Fire hoses feed a water manifold through screwed couplings. This part carries one coupling on the manifold.

Measured from the manifold's axis: the manifold is a stainless tube of 114.3 mm with a 6 mm wall, and has a round hole of 75.4 mm for the part, which is welded in. The coupling has a female G 2 1/2 thread, 22 mm deep, and the part's outer end must lie 122 mm from the axis.

Water comes at 12 bar, with surges to 16, and is often dirty. If the hose snags, the vehicle pulls on it with 17 kN, straight outward. Three on each vehicle, 120 a year.

The wall must carry the pull of 17 kN. I turn the nipple from thick 304 tube with a 64 mm bore. At its thinnest, the relief groove behind the thread, 807 mm² remain, so the pull makes 21 MPa.

The thread is 24 mm long for the coupling's 22, and the 6 mm groove lets the threading tool run out. The body keeps the thread's 75.2 mm all the way, and so drops into the manifold's hole with 0.2 mm to spare.

At 90 mm long it reaches back to 32 mm from the manifold's axis. At the flanks of the hole the manifold's inner face lies at 34.7 mm, so a plain square end passes the wall all round and needs no saddle cut. 304 welds to the manifold and does not rust.

The model, in OpenSCAD:

```openscad
// Nipple 65. z = 0 is its inner end, 32 mm from the manifold's axis; z runs outward, to the thread.

$fn = 96;

G25 = 75.18;
NIPPLE_L = 90;

r = G25 / 2;
bore = round(r - 5.5);

module nipple(length) {
    rotate_extrude()
        polygon([
            [bore, 0],
            [r, 0],
            [r, length - 30],
            [r - 1.8, length - 30],
            [r - 1.8, length - 24],
            [r, length - 24],
            [r, length - 1.8],
            [r - 1.8, length],
            [bore, length]
        ]);
}

nipple(NIPPLE_L);
```
